One servo opens both floor flaps of a delivery drone, through a crank and two links. Please design the crank.

It sits on a hub flange of 24 mm diameter with an 8 mm pilot and two M3 screws 18 mm apart, set square to the line that halves the angle between the link pins. The flange's face is the datum.

The pins lie 15.8 mm from the axis and 74.2° apart. Each link turns on a 1.7 mm long bush, held by an M3 button screw with a 1.65 mm head. The bushes start 3.8 and 7.3 mm from the datum, and the links cross. A wall stands 11.5 mm from the datum.

With the floor shut, a fixed stop meets the flank of the second pin's arm, 5 mm off its centre line, and a switch feels the arm's tip at 20.8 mm radius. Links pull 100 N each; the servo can give 2 N m. 60 a year.

The stop and the switch both touch this piece, so its outline must be accurate. I mill it from 7075 and anodise it.

The body is a 3.5 mm plate: a 24 mm disc to match the flange, with two arms 10 mm wide and round ends. That puts the flank 5 mm from the centre line and the tip at 20.8 mm, as stop and switch need. Radii of 1.8 mm blend arms and disc.

The links cross, so their pins stand on bosses of different height, 3.8 and 7.3 mm from the flange. The first pin's screw head ends at 7.15 mm, just under the second link. On the tall boss, 100 N acts about 4.6 mm above the plate. With 7 mm diameter and a 3 mm thread hole that gives 14 MPa.

The servo's 2 N m reaches the crank through two screws at 9 mm radius, 111 N each.

The part in OpenSCAD (millimetres):

```openscad
// Crank.

$fn = 96;

HINGE_X = 100.5;
HINGE_Z = 14;
CRANK_Z = 122;
CRANK_R = 15.8;
CRANK_T = 3.5;
CRANK_HALF = 5;
PAST_CENTRE = 5;
LEVER_R = 22;
LEVER_RISE = 10;
PIN_BUSH_L = 1.7;
LINK_Y = [154, 150.5];
CRANK_Y = 159.5;
LEVER_TIP = [HINGE_X - LEVER_R * cos(LEVER_RISE), HINGE_Z + LEVER_R * sin(LEVER_RISE)];
DEAD_CENTRE = atan2(CRANK_Z - LEVER_TIP[1], LEVER_TIP[0]);
PIN_ANGLES = [180 - DEAD_CENTRE - PAST_CENTRE, DEAD_CENTRE - PAST_CENTRE];
HORN_D = 24;
HORN_SCREWS = 18;
SIDES = [1, -1];
eps = 0.01;

function polar(radius, angle) = [radius * cos(angle), radius * sin(angle)];

module slot(a, b, width) {
    hull()
        for (p = [a, b])
            translate(p) circle(d = width);
}

module bore(at, d, depth) {
    translate([at[0], at[1], -eps]) cylinder(d = d, h = depth + eps);
}

CRANK_ARMS = [polar(CRANK_R, PIN_ANGLES[0] - PIN_ANGLES[1]), [CRANK_R, 0]];
CRANK_BOSSES = [for (y = LINK_Y) CRANK_Y - y - PIN_BUSH_L];
CRANK_BOSS_D = 7;
CRANK_HOLE = 8;
HORN_BOLTS = [for (side = SIDES) polar(side * HORN_SCREWS / 2, (PIN_ANGLES[0] - PIN_ANGLES[1]) / 2 + 90)];

module outline() {
    // Fillets where the arms meet the horn disc
    offset(r = -1.8) offset(delta = 1.8) {
        circle(d = HORN_D);
        for (end = CRANK_ARMS)
            slot([0, 0], end, 2 * CRANK_HALF);
    }
}

module crank() {
    difference() {
        union() {
            linear_extrude(CRANK_T) outline();
            for (i = [0, 1])
                translate(CRANK_ARMS[i]) cylinder(d = CRANK_BOSS_D, h = CRANK_BOSSES[i]);
        }
        for (at = concat(CRANK_ARMS, HORN_BOLTS))
            bore(at, 3, 10);
        bore([0, 0], CRANK_HOLE, 10);
    }
}

crank();
```
